This lever clamps a fuel cap and carries its lock. Measure from the pivot pin's axis, down toward the cap's shell and out along the handle.

The pin, 4 × 26, passes through a stem 11.92 across. The shell's top lies 10.0 down. On it slides a saddle of radius 5.5, whose centre stays 7.0 above the shell. Swinging about 100° must draw the stem 3 mm against 1,030 N, at worst 1,400 N, and the lever must then stay shut by itself. Cheeks 27.8 apart take its twist.

The lock housing sits 24 out: 18.6 across, with a flange 20.2 across whose rear face is 4.6 down, and a key 3 wide on the side toward the pin. It is held by an M3 screw from the side. A foam gasket, 3.2 wide, sticks to the underside, 6.2 down, round the mouth of the shell's well, into which the lock dips: 14.2 to 37.2 out and 26 wide. A soft cover, 25.8 across, lies flush over the lock, with a strap 7 wide to a 3.4 stud 49 out, a finger tab 9 wide that reaches 18.5 to the side away from the screw, and a skirt 23.6 across that plugs the lock's pocket.

Stay within 90 out and 12 up. Gloved hands, road spray; 30,000 a year.

The saddle fixes the cam's radius, so the choice left is where its centre lies. I put it 3.0 below the pin and 0.65 behind. A swing of 104° then draws 3.1 mm, and the cam passes its highest point 12° before the lever lands, so the load holds it down.

A380 die casting gives cam, fork, lock pocket and paddle in one piece without slides, and chrome plating stands the spray. The fork is 12.6 wide, open right through, and clears the stem by 0.3 a side. The pin's hole is drilled through both ears together and reamed to 3.98, for a press fit.

The paddle reaches 78 mm and fans out to about 67 mm for a glove. It is 4 mm thick, with two ribs whose crests land on the shell.

Behind the pin only 2.4 mm of metal remains. The clamp loads the pin toward the cam, where there is 6.5 mm.

The model, in CadQuery:

```python
"""Lever. Levels run from its outer face toward the shell, so the pin's axis lies at 4.8; x runs out along the handle."""

from math import acos, atan2, cos, dist, hypot, radians, sin, sqrt, tan, tau
import cadquery as cq

DRAFT = 2
CORE_DRAFT = 3
TOP_Z = 14.8
WELL_X0 = 14.2
WELL_X1 = 37.2
WELL_Y = 13
PADDLE_X, PADDLE_R, PADDLE_T, PADDLE_CORNER = 78, 52, 4, 4
FAN_X, FAN_ANGLE = 46, 52
HUB_Y, HUB_Z, FORK_X, FORK_Y, PARTING_Z, LEVER_DRAFT = 13.5, 11, 9.3, 6.3, 2.4, 1.5
PIN_D = 4
PIN_Z = 4.8
PIN_PRESS = 0.02
CAM_X = -0.65
CAM_Z = 7.8
CAM_R = 5.5
HEEL_X = -4.4
GASKET_W = 3.2
GASKET_LAP = 0.3
COVER_R = 12.9
COVER_Z = 1.3
STRAP_W = 7
STUD_X = 49
STUD_D = 3.4
TAB_Y = 18.5
POCKET_R = 11.5
POCKET_Z = 4.8
LOCK_X = 24
HEAD_Z = 5.9
HOUSING_D = 18.6
FLANGE_D = 20.2
FLANGE_Z = 9.4
SET_SCREW_D = 3
HOUSING_KEY_W = 3
FRONT_Z = HEAD_Z + 0.15
SET_SCREW_Z = (FRONT_Z + FLANGE_Z) / 2


def slope(angle, run):
    return tan(radians(angle)) * run


def belt(sheet, circles, inset=0):
    """An outline laid round circles (x, y, radius), anticlockwise; a hollow has a negative radius, a sharp corner none."""
    following = circles[1:] + circles[:1]
    # Direction of the outward normal where the outline passes from one circle to the next
    normals = [
        atan2(y1 - y0, x1 - x0) - acos(round((r0 - r1) / hypot(x1 - x0, y1 - y0), 12))
        for (x0, y0, r0), (x1, y1, r1) in zip(circles, following)
    ]

    def point(circle, angle):
        x, y, radius = circle
        return x + (radius - inset) * cos(angle), y + (radius - inset) * sin(angle)

    path = sheet.moveTo(*point(circles[0], normals[-1]))
    for circle, after, a0, a1 in zip(circles, following, normals[-1:] + normals[:-1], normals):
        if circle[2]:
            turn = (a1 - a0) % tau if circle[2] > 0 else -((a0 - a1) % tau)
            path = path.threePointArc(point(circle, a0 + turn / 2), point(circle, a1))
        if dist(point(circle, a1), point(after, a1)) > 1e-6:
            path = path.lineTo(*point(after, a1))
    return path.close()


def both_sides(half):
    """Circles on the +y side, and their mirror image."""
    return [*half, *[(x, -y, r) for x, y, r in reversed(half) if y]]


def drafted(circles, start, end, angle):
    """An outline extruded from one level to another, narrowing on the way."""
    near = belt(cq.Workplane("XY", origin=(0, 0, start)), circles)
    far = belt(cq.Workplane("XY", origin=(0, 0, end)), circles, slope(angle, abs(end - start)))
    return cq.Workplane(obj=cq.Solid.makeLoft([near.val(), far.val()], True))


def lever_profile():
    """The lever from the side: the round cam, and a full heel round the pin that clears the saddle when raised"""
    heel_x = HEEL_X + PIN_Z
    # The 0.8 hollow touches both the cam and the heel
    apart = hypot(heel_x - CAM_X, PIN_Z - CAM_Z)
    ux, uz = (heel_x - CAM_X) / apart, (PIN_Z - CAM_Z) / apart
    along = ((CAM_R + 0.8) ** 2 - (PIN_Z + 0.8) ** 2 + apart**2) / (2 * apart)
    aside = sqrt((CAM_R + 0.8) ** 2 - along**2)
    return [
        (PADDLE_X + 1, 0, 0),
        (PADDLE_X + 1, HUB_Z, 0),
        (CAM_X + sqrt((CAM_R + 1) ** 2 - (HUB_Z + 1 - CAM_Z) ** 2), HUB_Z + 1, -1),
        (CAM_X, CAM_Z, CAM_R),
        (CAM_X + along * ux + aside * uz, CAM_Z + along * uz - aside * ux, -0.8),
        (heel_x, PIN_Z, PIN_Z),
    ]


def cover_outline(room=0):
    """Lid, finger tab and strap of the lock's cover"""
    lid, strap, tab, corner = COVER_R + room, STRAP_W / 2 + room, STRAP_W / 2 + 1 + room, 2 + room
    strap_x = LOCK_X + sqrt((lid + 1.5) ** 2 - (strap + 1.5) ** 2)
    tab_y = -sqrt((lid + 1.5) ** 2 - (tab + 1.5) ** 2)
    return [
        (STUD_X, 0, strap),
        (strap_x, strap + 1.5, -1.5),
        (LOCK_X, 0, lid),
        (LOCK_X - tab - 1.5, tab_y, -1.5),
        (LOCK_X - tab + corner, -TAB_Y - room + corner, corner),
        (LOCK_X + tab - corner, -TAB_Y - room + corner, corner),
        (LOCK_X + tab + 1.5, tab_y, -1.5),
        (LOCK_X, 0, lid),
        (strap_x, -strap - 1.5, -1.5),
    ]


def lever_casting():
    nose, boss_r = CAM_X - CAM_R - 5, 10 + GASKET_W - GASKET_LAP + 0.2
    boss_x0, boss_x1, boss_y = WELL_X0 + 10, WELL_X1 - 10, WELL_Y - 10
    blend = sqrt((boss_r + 2) ** 2 - (HUB_Y + 2 - boss_y) ** 2)
    hub = [
        (boss_x1, boss_y, boss_r),
        (boss_x0, boss_y, boss_r),
        (boss_x0 - blend, HUB_Y + 2, -2),
        (nose + 4, HUB_Y - 4, 4),
    ]

    # Paddle: a fan with a curved end
    end_x = PADDLE_X - PADDLE_R
    c, s = cos(radians(FAN_ANGLE)), sin(radians(FAN_ANGLE))
    across = -PADDLE_CORNER - ((FAN_X - end_x) * s - HUB_Y * c)
    along = sqrt((PADDLE_R - PADDLE_CORNER) ** 2 - across**2)
    plan = both_sides([
        (end_x, 0, PADDLE_R),
        (end_x + along * c - across * s, along * s + across * c, PADDLE_CORNER),
        (FAN_X - slope(FAN_ANGLE / 2, 20), HUB_Y + 20, -20),
        (boss_x1 + blend, HUB_Y + 2, -2),
        *hub,
    ])
    lever = drafted(plan, PARTING_Z, 0, CORE_DRAFT).faces("<Z").edges().fillet(1.5)
    lever = lever.union(drafted(plan, PARTING_Z, PADDLE_T, LEVER_DRAFT))

    # Hub, with the cam at its nose and at its tail the lock's boss, which roofs the well
    lever = lever.union(drafted(both_sides(hub), PARTING_Z, TOP_Z, LEVER_DRAFT))
    lever = lever.intersect(belt(cq.Workplane("XZ"), lever_profile()).extrude(PADDLE_R, both=True))

    # Two ribs stiffen the paddle; their crests land on the shell
    crest = (
        cq.Workplane("XZ")
        .polyline([(0, 0), (0, HUB_Z), (FAN_X - 5.4, HUB_Z), (FAN_X - 5, TOP_Z), (FAN_X, TOP_Z), (FAN_X + 10, PADDLE_T), (FAN_X + 10, 0)])
        .close()
        .extrude(HUB_Y, both=True)
        .edges(cq.selectors.NearestToPointSelector((FAN_X - 5.4, 0, HUB_Z))).fillet(0.8)
        .edges(cq.selectors.NearestToPointSelector((FAN_X - 5, 0, TOP_Z))).fillet(0.8)
        .edges(cq.selectors.NearestToPointSelector((FAN_X, 0, TOP_Z))).fillet(3)
    )
    ribs = (
        cq.Workplane("XY", origin=(FAN_X + 1, 0, PADDLE_T))
        .pushPoints([(0, -8), (0, 8)])
        .slot2D(22, 3)
        .extrude(TOP_Z - PADDLE_T, taper=DRAFT)
        .intersect(crest)
    )
    lever = lever.union(ribs)
    lever = (
        lever.faces("|Z")
        .filter(lambda f: abs(f.Center().z - PADDLE_T) < 0.1)
        .edges()
        .filter(lambda e: abs(e.Center().y) < 10 and e.Center().x < FAN_X + 11)
        .fillet(0.8)
    )

    # Fork for the stem, open right through
    fork = both_sides([(FORK_X - 2, FORK_Y - 2, 2), (nose - 1, FORK_Y - 2, 2)])
    lever = lever.cut(drafted(fork, PARTING_Z, 0, -CORE_DRAFT)).cut(drafted(fork, PARTING_Z, TOP_Z, -2.5))

    # Recess for the cover, a hole for its stud, and the lock's pocket with a notch for the housing's key
    lever = lever.cut(drafted(cover_outline(0.5), 0, COVER_Z, 5))
    stud_hole = cq.Solid.makeCone(STUD_D / 2 + 0.25, STUD_D / 2, PADDLE_T, cq.Vector(STUD_X, 0, 0), cq.Vector(0, 0, 1))
    lever = lever.cut(cq.Workplane(obj=stud_hole))
    pocket = (
        cq.Workplane("XZ", origin=(LOCK_X, 0, 0))
        .polyline([(0, 0), (POCKET_R + 0.1, 0), (POCKET_R - 0.1, POCKET_Z), (FLANGE_D / 2 + 0.3, POCKET_Z), (FLANGE_D / 2 + 0.1, FLANGE_Z),
                   (HOUSING_D / 2 + 0.15, FLANGE_Z), (HOUSING_D / 2 + 0.05, HUB_Z), (0, HUB_Z)])
        .close()
        .revolve(360, (0, 0, 0), (0, 1, 0))
    )
    notch = (
        cq.Workplane("XY", origin=(LOCK_X - (POCKET_R - 0.3) / 2, 0, POCKET_Z))
        .rect(POCKET_R - 0.3, HOUSING_KEY_W + 0.5)
        .extrude(FLANGE_Z - POCKET_Z, taper=DRAFT)
    )
    return lever.cut(pocket).cut(notch)


pin_hole = cq.Workplane("XZ", origin=(0, 0, PIN_Z)).circle((PIN_D - PIN_PRESS) / 2).extrude(PADDLE_R, both=True)
set_screw_hole = cq.Workplane("XZ", origin=(LOCK_X, 0, SET_SCREW_Z)).circle(SET_SCREW_D / 2).extrude(-TAB_Y)

result = lever_casting().cut(pin_hole).cut(set_screw_hole)
```
